Two status LEDs sit on the board behind each port of an SFP+ cage, 52 mm from its mouth and 3 mm either side of the port's centre, and their light has to show through 2.8 mm holes in a panel 4 to 5 mm behind the mouth, 5.4 mm above the cage's roof; the board lies 9.8 below the roof's outer face. On the way there are gaps 2.4 mm wide between heat sink pins, at x 14.2 to 44.45 and the same 3 mm offset, and the sink's base can rise to 2 mm above the roof. A spring clip offers the fixing: two forks 0.15 thick, 4.3 mm off centre, with 1.3 mm slots open to the rear, 4.7 below the roof and ending at x 50.9, and a front bar whose edge is at x 9.05, its underside 2.45 above the roof, between two feet that stand 5 mm apart at x 8.2. An EMI band 0.05 thick lies on the roof there, back to x 9.2. It must come off by hand, be rated V0 and last at 85 °C; 300,000 ports a year.

Both lights of a port go in one moulding, which halves the parts to place. Acrylic doesn't meet V0, so the material is clear polycarbonate, from a polished mould.

Each rod is 2 mm wide and 2.2 high, which leaves 0.2 mm to the pins on either side, and blends into a round nose of 1.9 mm that reaches through the panel hole. At the rear an elbow with a 5 mm outer radius turns the light by total reflection, and the leg ends 2.1 mm above the board, with an inlet 3.5 mm long to catch light from an LED that isn't quite in line. Total reflection in polycarbonate needs at least 39° from the surface's normal. The ray straight up from the LED meets the elbow at about 41°, but light that rises straight from the front 1.5 mm of the inlet meets it at less and mostly leaks out, so an LED that sits forward of its place shows dimmer.

Cross ties join the rods ahead of the pins and behind them, clear of the rising sink. Headed pegs of 1.2 mm slide into the forks from the rear. A post under the front tie then snaps its 0.6 mm barb below the clip's bar. The rods and legs taper slightly for draft.

The part in FreeCAD (millimetres):

```python
"""Light pipe. Two tied pipes: headed pegs slide into the clip's forks, and the post then snaps under its front bar.

x runs from the mouth to the rear, y from the port's centre, and z from the roof's outer face down to the board, so what lies above the roof has a negative z.
"""

import math

import FreeCAD as App
import Part
from FreeCAD import Vector

PLAY = 0.1
SIDES = (-1, 1)
BAND_T = 0.05
BASE_X = 10.5
CLIP_T = 0.15
CLIP_Z = -2.6
PIPE_Y, PIPE_Z, ROD_W, ROD_H = 3, -5.4, 2, 2.2
NOSE_X, NOSE_D, ROD_X = 2.7, 1.9, 7.8
INLET_X, INLET_END, INLET_W, INLET_Z, ELBOW_R, THROAT_R, DRAFT = 50.3, 53.8, 2.4, 7.7, 5, 1.5, 0.2
SIDE_DRAFT = 0.05  # about 1 degree on the rods' and inlets' sides
PEG_X, PEG_Z, PEG_D, HEAD_Y, HEAD_D, HEAD_T = 51.5, 4.7, 1.2, 4.7, 1.8, 0.6
TIE, TIE_H, MID_TIE_X, POST_W = 1.15, 1.8, 47, 3.9
BARB = 0.6  # the post and its catch under the clip
ROD_TOP, ROD_UNDER = PIPE_Z - ROD_H / 2, PIPE_Z + ROD_H / 2
POST_END, BARB_Z = ROD_X + TIE, CLIP_Z + CLIP_T + 2 * PLAY


def span(x0, x1, z0, z1, y):
    """A block between two pairs of limits, reaching y to both sides."""
    return Part.makeBox(x1 - x0, 2 * y, z1 - z0, Vector(x0, -y, z0))


def outline(widths):
    """The points of a polygon that is symmetric about u = 0, from its (width, v) rows."""
    return [(w / 2, v) for w, v in widths] + [(-w / 2, v) for w, v in widths[::-1]]


def side_prism(points, y):
    """A prism from the (x, z) points of its side view, reaching y to both sides."""
    corners = [Vector(px, -y, pz) for px, pz in points]
    return Part.Face(Part.makePolygon(corners + corners[:1])).extrude(Vector(0, 2 * y, 0))


def section(points, x):
    """A closed wire across the pipe at x, from its (y, z) points."""
    corners = [Vector(x, py, pz) for py, pz in points]
    return Part.makePolygon(corners + corners[:1])


def round_edge(solid, point, radius):
    """The solid with a fillet on the edge whose middle is nearest to the point."""
    edge = min(solid.Edges, key=lambda e: e.CenterOfMass.distanceToPoint(point))
    return solid.makeFillet(radius, [edge])


rod_side = [(ROD_W - 2 * SIDE_DRAFT, ROD_TOP), (ROD_W, ROD_UNDER)]
rod = side_prism([
    (ROD_X, ROD_TOP), (INLET_END - DRAFT, ROD_TOP), (INLET_END, PEG_Z), (INLET_END - SIDE_DRAFT, INLET_Z),
    (INLET_X, INLET_Z), (INLET_X - DRAFT, ROD_UNDER), (ROD_X, ROD_UNDER),
], INLET_W / 2)
rod = round_edge(rod, Vector(INLET_X - DRAFT, 0, ROD_UNDER), THROAT_R)
rod = round_edge(rod, Vector(INLET_END - DRAFT, 0, ROD_TOP), ELBOW_R)
# the leg is widest at the pegs, which gives its draft
leg_side = outline([*rod_side, (INLET_W, PEG_Z), (INLET_W - 2 * SIDE_DRAFT, INLET_Z)])
rod = rod.common(Part.Face(section(leg_side, 0)).extrude(Vector(INLET_END, 0, 0)))


def nose_point(angle):
    """A point on the nose's round end."""
    a = math.radians(angle)
    return Vector(NOSE_X, NOSE_D / 2 * math.cos(a), PIPE_Z + NOSE_D / 2 * math.sin(a))


# the nose blends from square to round
nose_end = Part.Wire([
    Part.Arc(nose_point(start), nose_point(start + 45), nose_point(start + 90)).toShape()
    for start in range(-45, 315, 90)
])
nose = Part.makeLoft([nose_end, section(outline(rod_side), ROD_X)], True, True)
rod = rod.fuse(nose)

post = side_prism([
    (ROD_X, ROD_UNDER), (POST_END, ROD_UNDER), (POST_END, BARB_Z), (POST_END + BARB, BARB_Z),
    (POST_END + BARB, BARB_Z + DRAFT), (POST_END, BARB_Z + 2.5 * BARB), (POST_END - PLAY / 2, -BAND_T),
    (ROD_X + PLAY, -BAND_T),
], POST_W / 2)
post_side = outline([(POST_W, ROD_UNDER), (POST_W - DRAFT, -BAND_T)])
post = post.common(Part.Face(section(post_side, 0)).extrude(Vector(BASE_X, 0, 0)))

pipe = post
for s in SIDES:
    pipe = pipe.fuse(rod.translated(Vector(0, s * PIPE_Y, 0)))
pipe = pipe.fuse(span(ROD_X, POST_END, ROD_UNDER - TIE_H, ROD_UNDER, PIPE_Y))
pipe = pipe.fuse(span(MID_TIE_X, MID_TIE_X + TIE, ROD_UNDER - TIE, ROD_UNDER, PIPE_Y))
pipe = pipe.fuse(
    span(INLET_END - DRAFT, INLET_END + TIE, PEG_Z, PEG_Z + TIE_H, PIPE_Y + INLET_W / 2 - 2 * SIDE_DRAFT)
)
for s in SIDES:
    outward = Vector(0, s, 0)
    peg = Part.makeCylinder(PEG_D / 2, HEAD_Y - PIPE_Y, Vector(PEG_X, s * PIPE_Y, PEG_Z), outward)
    head = Part.makeCylinder(HEAD_D / 2, HEAD_T, Vector(PEG_X, s * HEAD_Y, PEG_Z), outward)
    pipe = pipe.fuse(peg).fuse(head)

result = pipe.removeSplitter()
Part.show(result)
```
